A watertight plug is drawn into its socket by a ring that the user turns with a wet glove. The datum is the rear face of the plug's flange; forward is toward the socket.

- Body it turns on: 60 mm across, may grow 2% when wet.
- Flange in front of the datum: 70 mm across, with one lobe to radius 40.
- Socket ramps: two, opposed, gripped 14 mm forward of the datum by parts 72 mm apart. Pull 230 N in all.
- It goes on from the rear, past a lug 4.4 mm wide, opposite the lobe and reaching radius 39.5, then over four beads reaching radius 31.4, which keep it on.
- Neighbouring sockets allow 105 mm across.
- Outdoors, -30 to +60 °C.
- 30,000 a year.

PBT-GF30 is stiff and takes up little water, so the bore holds its size while the body inside it swells. At 61.2 mm it would be as wide as a body grown by 2%, with no play left. The ring would bind on a soaked plug, and at 60 °C the PA6 body outgrows it by about another 0.1 mm. So the bore is 61.6 mm, which leaves about 0.3 mm of play, hot and soaked. On a dry body the ring can shift 0.8 mm sideways, which takes its bore out to radius 31.6, past beads of radius 31.4. So the body's designer is asked to raise the beads to radius 31.8, to keep it on.

The inside starts at radius 41.6, clear of the lobe. A 3 mm back wall pulls the flange. Two tabs, 3 mm thick in the middle, thin out toward both ends at about 11° and so climb the ramps. A sunk mark leaves one tab 2.7 mm thick at its root. With 115 N at the tip, and only the full 8 mm carrying, that root sees 115 × 6 / (8 × 2.7²/6) = 71 MPa.

The ring is injection moulded. Tabs facing inward would be undercuts, so windows in the back wall let the tool reach behind them, and the mould pulls straight.

A 7.5 mm slot passes the lug. Eight pads, 92.6 mm across, give the glove its hold.

CAD program (CadQuery, mm):

```python
"""Locking ring."""

from math import radians, sin, tan
import cadquery as cq

BODY_R = 30
RING_BORE_R = BODY_R + 0.8  # still turns on a body swollen by water and heat
RING_IN_R, RING_R, BAND_R, PAD_R = 41.6, 44.8, 45.7, 46.3
RING_BACK, RING_DEPTH, BAND_Z, PAD_W, PADS = 3, 17, 13, 11.5, 8
TAB_R, TAB_T, TAB_ARC = 36, 3, 30  # bayonet tabs, for the ramps of a watertight IEC 60309-2 socket
SLOT_W, SLOT_R, SLOT_ANGLE = 7.5, 40.5, 45
MARK_R, MARK_W, MARK_L, MARK_DEPTH = 40.5, 3, 9, 0.3  # sunk field on one tab


def revolved(points):
    return cq.Workplane("XZ").polyline(points).close().revolve(360, (0, 0, 0), (0, 1, 0))


def tab_blanks(gap, z, height, taper=0):
    """Two opposite ring sectors, larger than the tabs by the gap all round."""
    half_arc = radians(TAB_ARC / 2)
    apex = -gap / sin(half_arc)
    half = (RING_R - apex) * tan(half_arc)
    wedge = (
        cq.Workplane("XY", origin=(0, 0, z))
        .polyline([(apex, 0), (RING_R, -half), (RING_R, half)])
        .close()
        .extrude(height, taper=taper)
    )
    r_in, r_out = TAB_R - gap, RING_IN_R + 0.4 + gap
    draft = height * tan(radians(taper))
    blank = revolved(
        [(r_in, z), (r_out, z), (r_out - draft, z + height), (r_in + draft, z + height)]
    ).intersect(wedge)
    return blank.union(blank.rotate((0, 0, 0), (0, 0, 1), 180))


def tab_section():
    """The tabs thin out at both ends, as a lead-in for the socket's ramps."""
    return (
        cq.Workplane("YZ")
        .polyline([(-4, RING_DEPTH - TAB_T), (4, RING_DEPTH - TAB_T), (20, RING_DEPTH), (-20, RING_DEPTH)])
        .close()
        .extrude(RING_R, both=True)
    )


def tab_windows():
    # the tool forms the tabs through the back wall
    return tab_blanks(0.5, -RING_BACK, RING_BACK + RING_DEPTH - 0.5, taper=1.5).cut(tab_section())


pad_in = (PAD_W + 2) / 2
pad_out = pad_in - 6 / tan(radians(70))
pad = (
    cq.Workplane("XY", origin=(0, 0, -RING_BACK))
    .polyline([(RING_R - 3, -pad_in), (RING_R + 3, -pad_out), (RING_R + 3, pad_out), (RING_R - 3, pad_in)])
    .close()
    .extrude(RING_BACK + RING_DEPTH, taper=-1)
    .intersect(revolved([
        (0, -RING_BACK), (RING_R - 1.5, -RING_BACK), (PAD_R - 0.7, 1 - RING_BACK), (PAD_R, BAND_Z),
        (BAND_R - 0.5, RING_DEPTH - 1), (0, RING_DEPTH - 1),
    ]))
)

tabs = tab_blanks(0.1, 0, RING_DEPTH).intersect(tab_section())

ring = revolved([
    (0, -RING_BACK), (RING_R - 0.3, -RING_BACK), (RING_R, BAND_Z - 0.5), (BAND_R, BAND_Z),
    (BAND_R - 0.2, RING_DEPTH), (0, RING_DEPTH),
]).faces("<Z or >Z").edges().fillet(1)
for i in range(PADS):
    ring = ring.union(pad.rotate((0, 0, 0), (0, 0, 1), i * 360 / PADS))

hollow = revolved(
    [(0, 0), (RING_IN_R, 0), (RING_IN_R + 0.25, RING_DEPTH), (0, RING_DEPTH)]
).faces("<Z").edges().fillet(0.8)
bore = cq.Workplane("XY", origin=(0, 0, -RING_BACK - 1)).circle(RING_BORE_R).extrude(RING_BACK + RING_DEPTH + 2)
ring = ring.cut(hollow).cut(tab_windows()).union(tabs).cut(bore)

# passes the housing's lug; its mouth is bevelled
slot_outline = cq.Sketch().rect(2 * (SLOT_R - RING_BORE_R), SLOT_W).vertices().fillet(2)
slot_plane = cq.Workplane("XY", origin=(RING_BORE_R, 0, -1))
slot = slot_plane.placeSketch(slot_outline).extrude(-RING_BACK)
mouth = slot_plane.placeSketch(slot_outline).extrude(1.6, taper=-30)
ring = ring.cut(slot.rotate((0, 0, 0), (0, 0, 1), SLOT_ANGLE))
ring = ring.cut(mouth.rotate((0, 0, 0), (0, 0, 1), SLOT_ANGLE))

mark = (
    cq.Workplane("XY", origin=(MARK_R, 0, RING_DEPTH))
    .placeSketch(cq.Sketch().rect(MARK_W, MARK_L).vertices().fillet(0.5))
    .extrude(-MARK_DEPTH)
)

result = ring.cut(mark)
```
